Please design the bracket that ties the front end of a furniture actuator to a beam. Datum: the outer face of the actuator's plastic end cap, at beam level, on the centreline.

The cap has four holes for 4.8 mm screws into the track's end, at ±11.5 mm sideways and ±13 mm in height about an axis 26 mm above the beam. The beam has two M6 bolts, 33 mm either side of the centreline and 15.5 mm behind the face, under the actuator. Some beams have them about 13 mm farther forward. The carriage's ribs pass 3.5 mm above the beam and come within 15 mm of the face. The front ribs are notched over the bolts, 15 mm wide and up to 11 mm above the beam.

A rear pin takes the thrust; here 100 N acts along the track. If a limit switch fails, the cap pushes outward on the axis with 2,000 N. Dry rooms, 20,000 yearly.

An angle does it: a sole under the actuator and an upright against the cap. The sole must slip below ribs 3.5 mm up, so I use 2.5 mm sheet, which leaves 1 mm. The M6 heads on their washers stand 2.5 + 1.6 + 4 = 8.1 mm up and pass through the ribs' notches. At 20,000 a year a progressive die blanks and bends it; black paint protects the edges.

The upright is 38 mm wide. 100 N at 26 mm height bends it with 100 x 26 / 39.6 = 66 MPa. The failed switch is worse: two screws on a diagonal hold the upright, and if the cap's own stiffness is ignored, its middle comes to about the yield point. That is why it is S355 and not a soft deep-drawing steel, and it needs a test.

Two notches beside the upright end behind the bend, so the bend doesn't tear the sole. The sole's ears run forward past them and carry 7 x 10 slots for the forward bolts, besides the 6.5 mm round holes.

CAD program (FreeCAD, mm):

```python
"""Foot. x = 0 is the cap's face, z = 0 the underside."""

import FreeCAD as App
import Part
from FreeCAD import Vector

AXIS_Z = 26
PORT_Y, PORT_Z = 11.5, 13
PORTS = [(y, z) for z in (PORT_Z, -PORT_Z) for y in (PORT_Y, -PORT_Y)]  # the cap's screw holes, sideways and in height from the axis
TRACK_SCREW_CLEAR = 5.5
FOOT_T, FOOT_BEND_R = 2.5, 2.5
FOOT_BACK, FOOT_FRONT, FOOT_HALF, FOOT_CHAMFER, FOOT_CORNER = -23.5, 7, 43, 5, 1.5  # from the cap's face
UPRIGHT_HALF, UPRIGHT_TOP, UPRIGHT_CORNER = 19, 19, 3
NOTCH_W, NOTCH_END = 4, -7
FOOT_HOLE_Y, FOOT_HOLE_X, FOOT_HOLE_D = 33, -15.5, 6.5
FOOT_SLOT_X, FOOT_SLOT_L, FOOT_SLOT_W = -2.5, 10, 7


def slot(x, y, length, width):
    """Cutter for a slot along x through the sole, centred on (x, y)."""
    r = width / 2
    x0, x1 = x - length / 2 + r, x + length / 2 - r
    edges = [
        Part.LineSegment(Vector(x0, y - r, 0), Vector(x1, y - r, 0)).toShape(),
        Part.Arc(Vector(x1, y - r, 0), Vector(x1 + r, y, 0), Vector(x1, y + r, 0)).toShape(),
        Part.LineSegment(Vector(x1, y + r, 0), Vector(x0, y + r, 0)).toShape(),
        Part.Arc(Vector(x0, y + r, 0), Vector(x0 - r, y, 0), Vector(x0, y - r, 0)).toShape(),
    ]
    return Part.Face(Part.Wire(edges)).extrude(Vector(0, 0, FOOT_T))


# Sole
outline = Part.makePolygon([
    Vector(FOOT_BACK + FOOT_CHAMFER, -FOOT_HALF, 0),
    Vector(FOOT_FRONT, -FOOT_HALF, 0),
    Vector(FOOT_FRONT, FOOT_HALF, 0),
    Vector(FOOT_BACK + FOOT_CHAMFER, FOOT_HALF, 0),
    Vector(FOOT_BACK, FOOT_HALF - FOOT_CHAMFER, 0),
    Vector(FOOT_BACK, -FOOT_HALF + FOOT_CHAMFER, 0),
    Vector(FOOT_BACK + FOOT_CHAMFER, -FOOT_HALF, 0),
])
sole = Part.Face(outline).extrude(Vector(0, 0, FOOT_T))
sole = sole.cut(Part.makeBox(FOOT_FRONT + FOOT_BEND_R, 2 * (UPRIGHT_HALF + 1), FOOT_T,
                             Vector(-FOOT_BEND_R, -UPRIGHT_HALF - 1, 0)))
for side in (-1, 1):
    sole = sole.cut(slot(FOOT_FRONT, side * (UPRIGHT_HALF + NOTCH_W / 2), 2 * (FOOT_FRONT - NOTCH_END), NOTCH_W))
sole = sole.removeSplitter()
front_corners = [e for e in sole.Edges
                 if abs(e.Length - FOOT_T) < 1e-3 and abs(e.CenterOfMass.x - FOOT_FRONT) < 1e-3]
sole = sole.makeFillet(FOOT_CORNER, front_corners)
for y in (-FOOT_HOLE_Y, FOOT_HOLE_Y):
    sole = sole.cut(Part.makeCylinder(FOOT_HOLE_D / 2, FOOT_T, Vector(FOOT_HOLE_X, y, 0)))
    sole = sole.cut(slot(FOOT_SLOT_X, y, FOOT_SLOT_L, FOOT_SLOT_W))

# Bend
section = Part.Face(Part.makePolygon([
    Vector(-FOOT_BEND_R, -UPRIGHT_HALF, 0),
    Vector(-FOOT_BEND_R, UPRIGHT_HALF, 0),
    Vector(-FOOT_BEND_R, UPRIGHT_HALF, FOOT_T),
    Vector(-FOOT_BEND_R, -UPRIGHT_HALF, FOOT_T),
    Vector(-FOOT_BEND_R, -UPRIGHT_HALF, 0),
]))
bend = section.revolve(Vector(-FOOT_BEND_R, 0, FOOT_T + FOOT_BEND_R), Vector(0, -1, 0), 90)

# Upright
upright = Part.makeBox(FOOT_T, 2 * UPRIGHT_HALF, AXIS_Z + UPRIGHT_TOP - FOOT_T - FOOT_BEND_R,
                       Vector(0, -UPRIGHT_HALF, FOOT_T + FOOT_BEND_R))
top_corners = [e for e in upright.Edges
               if abs(e.Length - FOOT_T) < 1e-3 and abs(e.CenterOfMass.z - AXIS_Z - UPRIGHT_TOP) < 1e-3]
upright = upright.makeFillet(UPRIGHT_CORNER, top_corners)
for y, z in PORTS:
    upright = upright.cut(Part.makeCylinder(TRACK_SCREW_CLEAR / 2, FOOT_T, Vector(0, y, AXIS_Z + z), Vector(1, 0, 0)))

result = sole.multiFuse([bend, upright]).removeSplitter()
Part.show(result)
```
